An optical range sensor looks out through each end wall of a rail cart. It needs a mount behind the wall.

Datum: the middle of the sensor's face. The body is 31 wide x 66 high. Its fixing flange is 66 wide x 20 high, faces forward 8 mm behind the sensor's front, and takes two M4 screws 54 mm apart, level with the datum. The screws go in from behind.

The wall is 6 mm steel with a window 38 x 78 mm, whose middle is 2 mm above the datum. The deck's underside is 56 mm above it. The sensor's front must sit at least 2 mm inside the wall's outer face, so that nothing scrapes it. Only the sensor's own weight hangs here. Dust and splash; 120 a year.

Screwed straight to the wall, the sensor would stand 2 mm out of it. A plate behind the wall sets it back, narrows the opening and carries the threads.

It is 6 mm S235, laser-cut and welded to the wall's back. Wall and plate together put the flange 12 mm behind the outer face, and the sensor's front then lies 4 mm inside it. Six millimetres also give the M4 screws more than a diameter of thread.

The opening is 32 x 67 mm: half a millimetre around the body, which centres the sensor and leaves little gap for dust. At 100 x 92 mm the plate overlaps the window by 31 mm on each side, room for the threads and the weld. It overlaps by 5 mm at the top and 9 at the bottom, and stays 10 mm below the deck.

CAD program (build123d, mm):

```python
"""Sensor plate. Y is up; z = 0 is the plate's back, where the sensor's flange bears, 8 mm behind the datum, and +z points out through the wall."""

from build123d import *

PLATE = 6
SENSOR = (31, 66)
SENSOR_PITCH = 54
SENSOR_PLATE = (100, 92)


def grid(pitch, centre=(0, 0)):
    """The four corners of a rectangle; a pitch of 0 leaves two."""
    return sorted({(centre[0] + i * pitch[0] / 2, centre[1] + j * pitch[1] / 2) for i in (-1, 1) for j in (-1, 1)})


with BuildPart() as plate:
    with BuildSketch():
        RectangleRounded(*SENSOR_PLATE, 5)
        RectangleRounded(SENSOR[0] + 1, SENSOR[1] + 1, 2, mode=Mode.SUBTRACT)
    extrude(amount=PLATE)
    with Locations(*grid((SENSOR_PITCH, 0))):
        Hole(4 / 2)  # M4

result = plate.part
```
